In a robotic elbow joint, a small motor's rotor drives a strain-wave reducer's cam. This part joins them. Heights are from its lower end.

- Cam: height 0 to 4.5, bonded on; bore 10.04 mm with a flat 4.53 mm from the axis.
- Two ball bearings, 10 × 19 × 5: heights 7 to 12 and 22.5 to 27.5, pressed on. Their inner rings are 12.9 mm across outside; the outer rings begin at 13.4 mm.
- Rotor: bore 12 mm, height 14 to 22, bonded, and located from below.
- A fixed cable tube, 6 mm in diameter, passes through the middle and must not be touched.
- Torque up to 0.14 Nm at about 750 rpm, in both directions.
- The joint is sealed and greased.
- Yearly need: 30.

The cable tube decides the section: a 7 mm bore leaves 0.5 mm round it, and 1.5 mm of wall under the bearings. That is ample. On the full 10/7 mm section, 0.14 Nm gives 140 × 5 / 746 = 0.9 MPa.

The shaft is turned from stainless 303, which cuts cleanly, and is 27.5 mm long. The journals are drawn at 10.01 mm and turned to k5, 10.001 to 10.007 mm, a light press in the bearings. The rotor's seat is 11.97 mm, which leaves a gap for adhesive.

A 14 mm collar locates the rotor. It would rub on the lower bearing's outer ring, which begins at 13.4 mm, so a step of 11.97 mm, 0.5 mm high, holds it off and bears on the inner ring alone. A flat milled 4.5 mm from the axis, over the lowest 4.5 mm, drives the cam even if its bond fails.

The model, in build123d:

```python
"""Motor shaft. z = 0 lies 10.5 above its lower end."""

from build123d import *

BEARING_GRIP = 0.01  # as drawn, over the bearings' bore; the journals are turned to k5
MOTOR_BEARING = (10, 19, 5, 12.9, 13.4)
ROTOR_D, ROTOR_BORE, ROTOR_Z = 24, 12, (3.5, 11.5)
MOTOR_BEARING_Z = (-3.5, 12)
SHAFT_BORE = 7
SHAFT_END = -10.5
SHAFT_FLAT = (4.5, -6)


def polygon(points, corner=0):
    turning = sum(a[0] * b[1] - a[1] * b[0] for a, b in zip(points, points[1:] + points[:1]))
    with BuildSketch() as sketch:
        Polygon(*(points if turning > 0 else points[::-1]), align=None)
        if corner:
            fillet(sketch.vertices(), corner)
    return sketch.sketch


def rectangle(x, y, corner=0):
    return polygon([(x[0], y[0]), (x[1], y[0]), (x[1], y[1]), (x[0], y[1])], corner)


def slab(sketch, low, high, plane=Plane.XY, mode=Mode.ADD):
    """Extrudes a sketch between two heights over a plane."""
    extrude(plane.offset(low).location * sketch, high - low, dir=plane.z_dir, mode=mode)


def pocket(sketch, low, high, plane=Plane.XY):
    slab(sketch, low, high, plane, Mode.SUBTRACT)


def turned(profile, mode=Mode.ADD):
    """Revolves corners (radius, z) about the z axis."""
    revolve(Plane.XZ.location * polygon(profile), Axis.Z, mode=mode)


def shaft_profile():
    journal, body, collar = (MOTOR_BEARING[0] + BEARING_GRIP) / 2, ROTOR_BORE / 2 - 0.015, 7
    low, high = MOTOR_BEARING_Z[0] + MOTOR_BEARING[2], MOTOR_BEARING_Z[1]
    top = high + MOTOR_BEARING[2]
    return [(journal - 0.3, SHAFT_END), (journal, SHAFT_END + 0.3), (journal, low), (body, low), (body, low + 0.5), (collar, low + 0.5), (collar, ROTOR_Z[0]), (body, ROTOR_Z[0]),
            (body, high - 0.3), (body - 0.3, high), (journal, high), (journal, top - 0.3), (journal - 0.3, top)]


outside = shaft_profile()
with BuildPart() as shaft:
    turned(outside + [(SHAFT_BORE / 2, outside[-1][1]), (SHAFT_BORE / 2, SHAFT_END)])
    pocket(rectangle((SHAFT_FLAT[0], ROTOR_D), (-ROTOR_D, ROTOR_D)), SHAFT_END, SHAFT_FLAT[1])  # drives the wave generator

result = shaft.part
```
